- Closes one end of the welded steel frame of a robot cart and carries what is mounted there. One design serves both ends.
- Datum: x from the cart's middle, z from the floor.
- Welded between two side plates with inner faces at x ±305, under a top plate at z 386 and onto a floor plate at z 45, which reaches only to x ±262 here. Below z 150 its side edges stand free, and so does its bottom edge beyond the floor plate, all within reach of hands.
- Fan: 120 mm size, centre x 180, z 300, M4 screws on a 105 mm square, air opening 116 mm. No finger may pass.
- Cables: brush grommet for an 80 mm hole in 6 mm plate, at x −180, z 336.
- Scanner bracket: M6 screws at x ±32, z 248 and 278.
- Power socket, rear end only: M4 screws at x ±52, z 355.
- Load: a bump on the nose, 2.4 kN at each of x ±235, z 188.
- Dry indoor use; 600 a year.

Everything here is a flat wall with holes, so it is one laser-cut S355 plate, welded in and powder-coated with the frame. The grommet asks for 6 mm, and that also gives the M6 screws one diameter of thread, so no nuts are needed behind the wall.

The fan needs a guard. Instead of a bought grille, seven upright slots are cut in the plate itself, 10 mm wide at 16 mm pitch. Their lengths, from 65 to 116 mm, follow the fan's round opening, and the 6 mm bars between them keep fingers out.

The bumps land 70 mm from the side plates, so most of the push runs straight into those welds. The slots and the cable hole lie higher up, clear of that path.

The socket's two threads are cut in every plate, so front and rear stay one piece. The side and bottom edges, which stand partly free, are broken by 0.5 mm; the welded top edge stays sharp.

CAD program (FreeCAD, mm):

```python
"""End bulkhead, drawn flat as seen from outside the cart: y is the height above the floor, and z runs outward from the plate's inner face."""

import math
import FreeCAD as App
import Part
from FreeCAD import Vector

DECK = 400
FRAME_T = 6
TOP_T = 8
LOAD_PLATE_T = 6
FRAME_TOP = DECK - LOAD_PLATE_T
UNDER = FRAME_TOP - TOP_T  # underside of the top plate
WEB_X, BELLY_TOP = 305, 45  # inner face of each web
VENT_W, VENT_PITCH = 10, 16  # no finger passes, IP2X
GROMMET_HOLE = 80
GROMMET_Z = 336
GROMMET_PITCH = 180
UNITS = {  # width, length, height, screws, sockets, cooling fins
    "Servo drive": (170, 90, 45, 4, 6, 0),
    "Contactor": (76, 44, 66, 2, 3, 0),
    "Precharge unit": (70, 36, 36, 2, 3, 0),
    "Fuse holder": (110, 40, 30, 2, 2, 0),
    "Branch fuses": (90, 36, 24, 2, 4, 0),
    "Computer": (220, 160, 75, 4, 9, 9),
    "Safety controller": (200, 90, 100, 4, 22, 0),
    "Radio": (130, 90, 45, 4, 6, 4),
    "Converter": (160, 110, 55, 4, 7, 6),
    "Inertial unit": (40, 40, 25, 2, 1, 0),
    "Sounder": (50, 50, 40, 2, 1, 0),
    "Attachment socket": (90, 50, 90, 2, 4, 0),
}
UNIT_EAR = 14
ATTACHMENT_Z = 355
FAN_PITCH = 105
FAN_BORE = 116
FAN_Z = 300
SCANNER_SCREWS = [(x, z) for x in (-32, 32) for z in (248, 278)]
EDGE_BREAK = 0.5  # at 45 degrees, on those cut edges of the large plates that a hand meets
BOTH = (-1, 1)


def grid(across, along):
    return [(i * across / 2, j * along / 2) for i in BOTH for j in BOTH]


def hole(x, y, diameter):
    return Part.makeCylinder(diameter / 2, FRAME_T, Vector(x, y, 0))


def upright_slot(x, y, length, width):
    r = width / 2
    h = length / 2 - r  # from the middle to each arc's centre
    a, b = Vector(x + r, y - h, 0), Vector(x + r, y + h, 0)
    c, d = Vector(x - r, y + h, 0), Vector(x - r, y - h, 0)
    wire = Part.Wire([
        Part.LineSegment(a, b).toShape(),
        Part.Arc(b, Vector(x, y + length / 2, 0), c).toShape(),
        Part.LineSegment(c, d).toShape(),
        Part.Arc(d, Vector(x, y - length / 2, 0), a).toShape(),
    ])
    return Part.Face(wire).extrude(Vector(0, 0, FRAME_T))


def bulkhead_blank(grommets):
    blank = Part.makeBox(2 * WEB_X, UNDER - BELLY_TOP, FRAME_T, Vector(-WEB_X, BELLY_TOP, 0))
    return blank.cut([hole(x, GROMMET_Z, GROMMET_HOLE) for x in grommets])


BULKHEAD_THREADS = [(GROMMET_PITCH + x, FAN_Z + z) for x, z in grid(FAN_PITCH, FAN_PITCH)] + [(s * (UNITS["Attachment socket"][0] + UNIT_EAR) / 2, ATTACHMENT_Z) for s in BOTH]


def end_bulkhead_blank():
    cuts = []
    for x in range(-3 * VENT_PITCH, 4 * VENT_PITCH, VENT_PITCH):  # the fan's guard
        cuts.append(upright_slot(GROMMET_PITCH + x, FAN_Z, round(math.sqrt(FAN_BORE**2 - 4 * x**2)), VENT_W))
    cuts += [hole(x, y, 4) for x, y in BULKHEAD_THREADS]  # M4
    cuts += [hole(x, y, 6) for x, y in SCANNER_SCREWS]  # M6
    return bulkhead_blank([-GROMMET_PITCH]).cut(cuts)


def free(edge):
    centre = edge.CenterOfMass
    return abs(centre.x) > WEB_X - EDGE_BREAK or centre.y < BELLY_TOP + EDGE_BREAK


blank = end_bulkhead_blank()
plate = blank.makeChamfer(EDGE_BREAK, [e for e in blank.Edges if e.BoundBox.ZLength < 0.01 and free(e)])

result = plate
Part.show(result)
```
